Two cables, each 4 mm thick, run from a motor cover down into a drag chain on a pipetting robot, and need a guide on the way so that they don't wander sideways. The guide goes on the front face of an aluminium block, 48 mm wide and 19 mm high. From that face's top left corner, the cables leave the cover 31 mm to the right, 13 mm up and 19 mm behind the face. They enter the chain 36 mm to the right, 38 mm down and 30 mm in front. A sheet strip that carries the chain ends 24 mm below the corner's level. The cables pull with hardly any force, and 300 guides are needed a year.

The cables come over the top of the block and turn down in front of it, so the guide is a small block with a notch open at the top. They can be laid in from above with their plugs already fitted; a closed hole would have to pass the plugs.

The notch is 5.5 mm wide and 11 mm deep. A 4 mm cable fits with 1.5 mm of play, and two lie one above the other in 8 mm. Its floor is round, as an end mill leaves it. The notch only guides; it doesn't grip.

The guide measures 45 × 10 × 22 mm and ends 2 mm above the chain's strip. Two M5 screws, both left of the notch, hold it to the block. Their heads are sunk 5 mm, flush with the front, so nothing stands out where the cables bend down.

The straight way from cover to chain crosses the guide 33 mm right of the block's corner, so the notch's middle is there; at 20 mm, midway between screws at 9 and 31 mm, it would push the cables 13 mm aside. Right of the notch, only 9 mm of the guide are left, too little for a 10 mm counterbore, so the screws sit 9 and 22 mm from the corner. At least 3 mm of metal stays around their counterbores. The block's designer is asked to move the right screw's thread 9 mm to the left, from 31 to 22 mm from the corner.

It is milled from aluminium 6061.

CAD program (OpenSCAD, mm):

```openscad
// Cable clamp.

$fn = 96;
eps = 0.01;

// The origin is the middle of the guide's underside: from the top left corner of the aluminium block's face,
// 22.5 to the right, 5 in front and 22 down. The guide's front looks to -y.
CABLE_CLAMP = [45, 10, 22];
CABLE_NOTCH = [10.5, 5.5];  // middle, width; the notch only guides the cables; the tie that holds them at the chain's end isn't drawn

// Cable clamp screws, M5
SCREWS = [-13.5, -0.5];  // both left of the notch, where their counterbores have room
SCREW_LENGTH = 12;
SCREW_SUNK = 5;  // depth of the counterbores
CLEAR = 5.5;
COUNTERBORE = 10;

module notch() {
    length = CABLE_CLAMP.z;
    width = CABLE_NOTCH[1];
    translate([CABLE_NOTCH[0], 0, CABLE_CLAMP.z])
        rotate([90, 0, 0])
            linear_extrude(CABLE_CLAMP.y + 2 * eps, center = true)
                hull()
                    for (side = [-1, 1])
                        translate([0, side * (length - width) / 2])
                            circle(d = width);
}

// Clearance hole with its counterbore; the head bears at the origin and the shank points along +y.
module cleared() {
    rotate([-90, 0, 0]) {
        translate([0, 0, -eps])
            cylinder(d = CLEAR, h = SCREW_LENGTH + eps);
        translate([0, 0, -SCREW_SUNK - eps])
            cylinder(d = COUNTERBORE, h = SCREW_SUNK + eps);
    }
}

difference() {
    translate([-CABLE_CLAMP.x / 2, -CABLE_CLAMP.y / 2, 0])
        cube(CABLE_CLAMP);
    notch();
    for (x = SCREWS)
        translate([x, 0, CABLE_CLAMP.z / 2])
            cleared();
}
```
